Design the front cover of a battery case, 500,000 a year, which closes an opening 134.4 mm wide from 1 to 27.6 mm above the case's underside and lies flush with its front face. Measured from the middle of that face's lower edge, the case offers catch edges 8.5 mm deep in the roof at x 0 and in both ends at heights 2.8 and 26.1 mm, and 4.6 mm deep in the floor at x ±17; its front edges have notches 2 mm deep at the corners and the middle, and at ±33.5 mm. Ribs about 1 mm wide inside both ends seat the cover 0.9 mm behind the face. Behind the cover lie 18.4 mm cells on an axis 9.88 mm deep and 10.35 mm high, and twelve wires, already soldered, leave forward above 24 mm between x −62 and −46; cooling air at up to 40 °C must pass, and the plastic must be V-0.

The cells come within 0.68 mm of the front face. The plate is 0.9 mm thick for stiffness and is hollowed along them to 0.63 mm. Flame-retardant PC-ABS, injection-moulded, gives plate and hooks in one piece. The grade must be listed as V-0 at 0.6 mm or thinner; many are V-0 only from 1.5 mm up, and won't do here.

Seven hooks hold it. The roof and end hooks are 0.9 mm thick with 0.6 mm barbs, and bend about 0.5 mm on the way in, a strain of 1.8%. The two floor hooks have to be shorter, so they are 0.8 mm thick with 0.5 mm barbs, and strain by 2.5%. Square backs on the barbs hold the cover.

Pockets at the corners and the middle follow the case's notches and carry the roof and end hooks.

Two long windows run out through the top edge, and the left one lets the cover slide on past the soldered wires. Both also pass air, with two grids of six vents.

The model, in CadQuery:

```python
"""Cover. x and z run from the brief's datum; y runs rearward from the middle of the case's depth, 9.68 mm behind the front face."""

from math import radians, tan
import cadquery as cq

LENGTH, WIDTH, HEIGHT = 138.65, 19.36, 28.8
END = LENGTH / 2
FRONT = -WIDTH / 2
WALL, ROOF, COVER_T, DRAFT, PLAY = 1.0, 1.2, 0.9, 0.6, 0.1
ROOM_X, CEILING = 67.2, HEIGHT - ROOF
NOTCH_PITCH = 33.5
NOTCH_W = 6.2
NOTCH_Y = -7.7
CORNER_X, SILL, TOP_SILL = 64.3, 3.6, 2.6
COVER_X, COVER_Z = ROOM_X - 2 * PLAY, (WALL + 2 * PLAY, CEILING - 2 * PLAY)
WINDOW_Z, LEFT_WINDOW, RIGHT_WINDOW = 16.1, (-52, -2.5), (18.5, 52)
LEAD_GAP_X, LEAD_GAP_Z = -62.5, 23
WINDOW_STEP = [(-2.5, 21.3), (-4.6, 23.4)]
VENT, VENT_PITCH, VENT_GRIDS, VENT_Z = (3.7, 2), (5.5, 4.3), (12, 58.8), 21.15
SIGHT_SLOT, SIGHT_Z = (3.2, 9), 9.6
GATE_MARKS, GATE_MARK_D = [(-40, 14.4), (25.5, 2.8), (65.5, 14.4)], 1.8
HOOK_W = 3.6
CORNER_HOOK_W = 2.2
CORNER_HOOK_Z = (2.8, 26.1)
LOW_HOOK_X = (-17, 17)
CATCH_Y, LOW_CATCH_Y, BARB_L, LOW_BARB_L = -1, -4.9, 1.3, 1
HOOK = (NOTCH_Y + COVER_T, CATCH_Y, BARB_L, 0.6, WALL, 0.5)
LOW_HOOK = (FRONT + COVER_T, LOW_CATCH_Y, LOW_BARB_L, 0.5, 0.8, 0.5)
RECESS = 0.15
POCKETS = [(xs, zs) for xs in ((-END, -CORNER_X), (CORNER_X, END)) for zs in ((0, SILL), (HEIGHT - SILL, HEIGHT))]
POCKETS += [((-NOTCH_W / 2, NOTCH_W / 2), zs) for zs in ((0, SILL), (HEIGHT - TOP_SILL, HEIGHT))]
CELL_D = 18.4
CELL_L = 65
CELL_R, CELL_Y, CELL_Z = CELL_D / 2, 0.2, 10.35
TROUGH_R, END_PLAY = CELL_R + PLAY / 2, 0.25  # the cover is hollowed to the cells
TAB_T = 0.3
END_TAB_X = CELL_L + 1.5 * TAB_T
STOP_X = END_TAB_X + TAB_T / 2 + END_PLAY
FROM_FRONT = cq.Plane.named("XZ", (0, FRONT, 0))


def block(xs, ys, zs):
    """A box between two values on each axis."""
    size = [abs(b - a) for a, b in (xs, ys, zs)]
    return cq.Workplane("XY").box(*size, centered=False).translate((min(xs), min(ys), min(zs)))


def trough():
    """The room of the cells, between the end stops."""
    half = STOP_X - PLAY
    flat = CELL_R - WALL
    return (
        cq.Workplane("YZ", origin=(-half, CELL_Y, CELL_Z))
        .circle(TROUGH_R)
        .extrude(2 * half)
        .intersect(block((-half - 1, half + 1), (CELL_Y - CELL_D, CELL_Y + CELL_D), (CELL_Z - flat, CELL_Z + flat)))
    )


def hook(width, root, catch, barb_l, barb, arm_t, tip_t):
    """A drafted arm along y with its outer face on z = 0; the barb points up, and catches at y = catch."""
    tip = catch + barb_l
    lean = (tip - root) * tan(radians(DRAFT))
    profile = (
        cq.Workplane("YZ", origin=(-width, 0, 0))
        .polyline([(root, -arm_t), (catch, -arm_t), (tip, -tip_t), (tip, 0), (catch + 0.25, barb), (catch, barb), (catch, lean), (root, 0)])
        .close()
        .extrude(2 * width)
    )
    return (
        cq.Workplane("ZX", origin=(0, root, 0))
        .rect(2 * COVER_T, width)
        .extrude(tip - root, taper=DRAFT)
        .intersect(profile)
    )


left_window = (
    cq.Workplane(FROM_FRONT)
    .polyline([(LEFT_WINDOW[0], WINDOW_Z), (LEFT_WINDOW[1], WINDOW_Z), *WINDOW_STEP, (WINDOW_STEP[1][0], HEIGHT),
               (LEAD_GAP_X, HEIGHT), (LEAD_GAP_X, LEAD_GAP_Z), (LEFT_WINDOW[0], LEAD_GAP_Z)])
    .close()
    .extrude(-COVER_T)
)
cover = (
    block((-COVER_X, COVER_X), (FRONT, FRONT + COVER_T), COVER_Z)
    .cut(left_window)
    .cut(block(RIGHT_WINDOW, (FRONT, FRONT + COVER_T), (WINDOW_Z, HEIGHT)))
)
cover = cover.edges("|Y").filter(lambda e: round(e.Center().z, 1) in (WINDOW_Z, LEAD_GAP_Z)).fillet(0.6)
cover = cover.edges("|Y").filter(lambda e: (round(e.Center().x, 1), round(e.Center().z, 1)) in WINDOW_STEP).fillet(1.5)
for x in VENT_GRIDS:
    cover = cover.cut(cq.Workplane(FROM_FRONT).center(x, VENT_Z).rarray(*VENT_PITCH, 2, 3).rect(*VENT).extrude(-COVER_T))
cover = cover.cut(cq.Workplane(FROM_FRONT).center(0, SIGHT_Z).rect(*SIGHT_SLOT).extrude(-COVER_T).edges("|Y").fillet(0.6))
cover = cover.cut(
    cq.Workplane(FROM_FRONT)
    .pushPoints([(-NOTCH_PITCH, 0), (NOTCH_PITCH, 0)])
    .rect(NOTCH_W - 1, 2 * SILL)
    .extrude(-COVER_T)
)

# Pockets, set back to the case's notches, carry the upper and corner hooks; the two under the cells spring from the plate
outline = block((-COVER_X, COVER_X), (FRONT, NOTCH_Y + COVER_T), COVER_Z)
for xs, zs in POCKETS:
    boss = block((xs[0] - COVER_T, xs[1] + COVER_T), (FRONT, NOTCH_Y + COVER_T), (zs[0] - COVER_T, zs[1] + COVER_T))
    cover = cover.union(boss.intersect(outline))
for xs, zs in POCKETS:
    cover = cover.cut(block(xs, (FRONT, NOTCH_Y), zs))
cover = cover.cut(trough())

cover = cover.union(hook(HOOK_W, *HOOK).translate((0, 0, COVER_Z[1])))
for x in LOW_HOOK_X:
    cover = cover.union(hook(HOOK_W, *LOW_HOOK).rotate((0, 0, 0), (0, 1, 0), 180).translate((x, 0, COVER_Z[0])))
for side in (-1, 1):
    for z in CORNER_HOOK_Z:
        corner_hook = hook(CORNER_HOOK_W, *HOOK).rotate((0, 0, 0), (0, 1, 0), 90 * side)
        cover = cover.union(corner_hook.translate((side * COVER_X, 0, z)))

cover = cover.cut(cq.Workplane(FROM_FRONT).pushPoints(GATE_MARKS).circle(GATE_MARK_D / 2).extrude(-RECESS))

result = cover
```
